Design the upright spindle that swings a saw blade 2.6 degrees each way, 16,000 times a minute. Heights are from the middle of the fork that drives it.

- Fork: 9.00 mm bore, -6 to +6, with a set screw at mid-height.
- Bearings: 8 mm bore at -13 to -6; 10 mm bore at +6 to +11.
- O-rings rub on it at +14 to +16 (12.5 mm bore) and -16.4 to -14.4 (8 mm bore).
- Blade: lies at +19.2, 1.0 or 1.2 mm thick, with seven 3 mm holes on a 14.5 mm circle and an open slot in the eighth place.
- Blade clamp: a 5 mm rod runs down the middle, with a flat 1.9 mm from its axis below -19.5. It is pulled with 650 N against the spindle's lower end at -23.6, and must not turn.
- A 2.5 mm spring ball at -21 needs eight click positions.

A jam puts 19.2 N m between fork and blade. The bore must brush clean. It is steamed at 134 °C. Yearly need: 2,000.

Seals, bearings and lugs all want a hard surface that survives steam, so this is 420 stainless, turned, milled, hardened and ground.

The bearings, fork and seals thread on from below, so each seat is smaller than the one above: 12.5, 9.98, 9.04 and 8 mm, then a 7.9 tail. The 9.98 journal slides through its bearing, so pressing the 9.04 seat into the fork puts no force on that bearing.

A 22 mm flange carries the blade. Its lugs are 2.95 mm across and 0.95 high, lower than the thinner blade, so the clamp still reaches the blade.

The bore is 5.2 mm and open from end to end. Only its last 3.1 mm is D-shaped, which keeps the rod from turning. Eight shallow grooves on the tail catch the ball.

The weakest section between fork and blade is the relief below the upper bearing, 8.74 mm outside and 5.2 inside. The jam twists it to 19,200 x 4.37 / 501 = 167 MPa, far below what hardened 420 bears.

The part in CadQuery (millimetres):

```python
"""Spindle. With the blade clamp off, its bore is open from end to end for the brush."""

from itertools import pairwise
import cadquery as cq

SHAFT_BEARING = (8, 22, 7)
UPPER_BEARING = (10, 19, 5)
BOND = 0.02  # play of a bearing ring that is set in retaining compound
SHAFT_D = SHAFT_BEARING[0]
SPINDLE_D = UPPER_BEARING[0] - BOND
FORK_SEAT = 9.04
FORK_FLAT = (4.1, 5)
BEARING_W = 6
UPPER_W, LOWER_W = BEARING_W + UPPER_BEARING[2], -BEARING_W - SHAFT_BEARING[2]
LAND_D = 12.5
TAIL_D = SHAFT_D - 0.1
CLAMP_D = 22
FLANGE_W = 17.8
TABLE_W = 19.2
LUGS = 8
LUG_D = 2.95
LUG_H = 0.95
LUG_EDGE = 0.15
LUG_CIRCLE = 14.5
ROD_BORE = 5.2
TAIL_END = -23.6
ROD_FLAT = 1.9
KEY_W = -20.5
DETENTS, DETENT_R, DETENT_ROOT, DETENT_W = 8, 1.5, 3.55, -19.2  # grooves along the spindle's tail
SPINDLE_STEPS = [(TAIL_D, TAIL_END), (SHAFT_D, LOWER_W - 0.5), (FORK_SEAT, 0.5 - BEARING_W), (SPINDLE_D, BEARING_W + 0.4), (LAND_D, UPPER_W), (CLAMP_D, FLANGE_W)]  # each seat passes the one before it
SPINDLE_SHAPE = [(TAIL_D - 0.6, TAIL_END), (TAIL_D, TAIL_END + 0.3), (TAIL_D, SPINDLE_STEPS[1][1]), SPINDLE_STEPS[1]]
for (low, _), (d, w) in pairwise(SPINDLE_STEPS[1:]):
    SPINDLE_SHAPE += [(low, w), (d, w + 0.5)] if d < LAND_D else [(low, w), (d - 0.6, w), (d, w + 0.3)]
SPINDLE_SHAPE.append((CLAMP_D, TABLE_W))
SPINDLE_GROOVES = [(d - 0.3, w - 1.1, 1.1) for (d, _), (_, w) in pairwise(SPINDLE_STEPS[1:])]


def section(outline):
    """The half section between a turned outline and the z axis."""
    corners = [(0, outline[0][1]), *outline, (0, outline[-1][1])]
    points = list(dict.fromkeys((d / 2, z) for d, z in corners))
    return cq.Workplane("XZ").polyline(points).close()


def drilled(d, depth):
    """The outline of a hole from z = 0 that ends in a drill's point."""
    return [(d, 0), (d, depth), (0, depth + 0.3 * d)]


def key_hole():
    flat = ROD_FLAT + 0.1
    return (
        cq.Workplane("XY", origin=(0, 0, TAIL_END))
        .circle(ROD_BORE / 2)
        .extrude(-TAIL_END)
        .cut(cq.Workplane("XY").box(5, 10, 60, centered=(False, True, True)).translate((flat, 0, 0)))
        .edges("|Z and >X")
        .fillet(1.3)
    )


spindle = section(SPINDLE_SHAPE).revolve(360, (0, 0, 0), (0, 1, 0))
for d, z, w in SPINDLE_GROOVES:
    spindle = spindle.cut(cq.Workplane("XY", origin=(0, 0, z)).circle(30).circle(d / 2).extrude(w))

# the blade lies flat on the table, and straight lugs drive it
lugs = (
    cq.Workplane("XY", origin=(0, 0, TABLE_W))
    .polarArray(LUG_CIRCLE / 2, 0, 360, LUGS)
    .circle(LUG_D / 2)
    .extrude(LUG_H)
)
spindle = spindle.union(lugs).faces(">Z").edges().chamfer(LUG_EDGE)

bore = section([(d, TABLE_W - depth) for d, depth in drilled(ROD_BORE, TABLE_W - KEY_W)]).revolve(360, (0, 0, 0), (0, 1, 0))
spindle = spindle.cut(bore).cut(key_hole())

detents = (
    cq.Workplane("XY", origin=(0, 0, TAIL_END))
    .polarArray(DETENT_ROOT + DETENT_R, 0, 360, DETENTS)
    .circle(DETENT_R)
    .extrude(DETENT_W - TAIL_END)
)
spindle = spindle.cut(detents)
spindle = spindle.cut(cq.Workplane("XY", origin=(FORK_FLAT[0] + 1, 0, 0)).box(2, FORK_SEAT, FORK_FLAT[1]))

result = spindle
```
